The front of an outdoor resistor box is closed by a removable panel that lets hot air out and keeps out rain and anything 12.5 mm across. Taking the panel's centre as datum, six M6 nuts sit in the corner flanges at 419 mm to each side and at heights of -219, 0 and 219 mm; the flanges leave an opening 762 mm wide between them, the floor lies at -257 mm, and a drip edge hangs over the panel at 267.5 mm. A nameplate goes on with two 3 mm rivets, 66 mm apart and 227 mm up, and 300 panels are needed each year.

One person should be able to lift this off with a spanner, so I use 1.52 mm galvanised sheet, 876 mm wide, with six 7 mm holes.

Air leaves through 48 louvres, six across and eight high. Each is 92 mm long and opens downward under a hood 7 mm high, leaving a mouth of about 5.5 mm. That sheds rain and stops the probe without a mesh behind. One punch tool forms them all, a stroke each, after the holes and notches are cut.

The hoods stiffen the middle, but the top edge would stay limp between its corner screws. It is folded inward by 19 mm. That return is 756 mm long, so it enters the 762 mm opening with 3 mm to spare at each end. The sheet beside it is notched 5 mm down, which frees the ends of the fold. The top stops 1 mm below the drip edge.

CAD program (CadQuery, mm):

```python
"""Front cover, drawn lying flat: from the panel's centre y runs up, and z out of the box from the sheet's inner face."""

import cadquery as cq

LIGHT = 1.52
BEND_R = 2.5
CLEAR = {3: 3.2, 6: 7, 10: 11, 12: 13.5}  # hole for each bolt size
WIDTH = 914
FLANGE = 76
EDGE = FLANGE / 2
CORNER_X = WIDTH / 2 - EDGE
COVER_L, COVER_H, COVER_Z, SCREW_PITCH = 876, 533, 511, 219
RETURN_L, RETURN_W, RETURN_NOTCH = 756, 19, 5  # stiffens a cover's top edge
LOUVRE_L, LOUVRE_W, LOUVRE_H, LOUVRE_GRID = 92, 16, 7, (108, 51, 6, 8)
PLATE_Z = 738
RIVET_PITCH = 66


def strip():
    """The bent strip along the cover's top edge."""
    outside = COVER_H / 2
    inside = outside - LIGHT
    outer_r = BEND_R + LIGHT
    return (
        cq.Workplane("YZ")
        .lineTo(inside - BEND_R, 0)
        .tangentArcPoint((BEND_R, -BEND_R))
        .lineTo(inside, LIGHT - RETURN_W)
        .lineTo(outside, LIGHT - RETURN_W)
        .lineTo(outside, -BEND_R)
        .tangentArcPoint((-outer_r, outer_r))
        .lineTo(0, LIGHT)
        .close()
        .extrude(RETURN_L / 2, both=True)
    )


def hood():
    """The room under one louvre, open toward -y."""
    half_l, half_w = LOUVRE_L / 2, LOUVRE_W / 2
    slope = (
        cq.Workplane("YZ")
        .polyline([(-half_w, 0), (half_w, 0), (-half_w, LOUVRE_H)])
        .close()
        .extrude(half_l, both=True)
    )
    return (
        cq.Workplane("XZ")
        .polyline([
            (-half_l, 0),
            (half_l, 0),
            (half_l - LOUVRE_H, LOUVRE_H),
            (-half_l + LOUVRE_H, LOUVRE_H),
        ])
        .close()
        .extrude(half_w, both=True)
        .intersect(slope)
    )


def make_rear_cover():
    # The panel without its rivet holes, which also serves as the box's rear cover
    louvre = hood().val()
    hoods = (
        cq.Workplane("XY")
        .rarray(*LOUVRE_GRID)
        .eachpoint(lambda loc: louvre.moved(loc), useLocalCoordinates=True)
    )
    return (
        cq.Workplane("XY")
        .box(COVER_L, COVER_H - RETURN_NOTCH, LIGHT, centered=(True, True, False))
        .translate((0, -RETURN_NOTCH / 2, 0))
        .union(strip())
        .rarray(2 * CORNER_X, SCREW_PITCH, 2, 3)
        .circle(CLEAR[6] / 2)
        .cutThruAll()
        .union(hoods.translate((0, 0, LIGHT)))
        .cut(hoods.combine())
    )


rivet_y = PLATE_Z - COVER_Z
result = (
    make_rear_cover()
    .pushPoints([(-RIVET_PITCH / 2, rivet_y), (RIVET_PITCH / 2, rivet_y)])
    .circle(CLEAR[3] / 2)
    .cutThruAll()
)
```
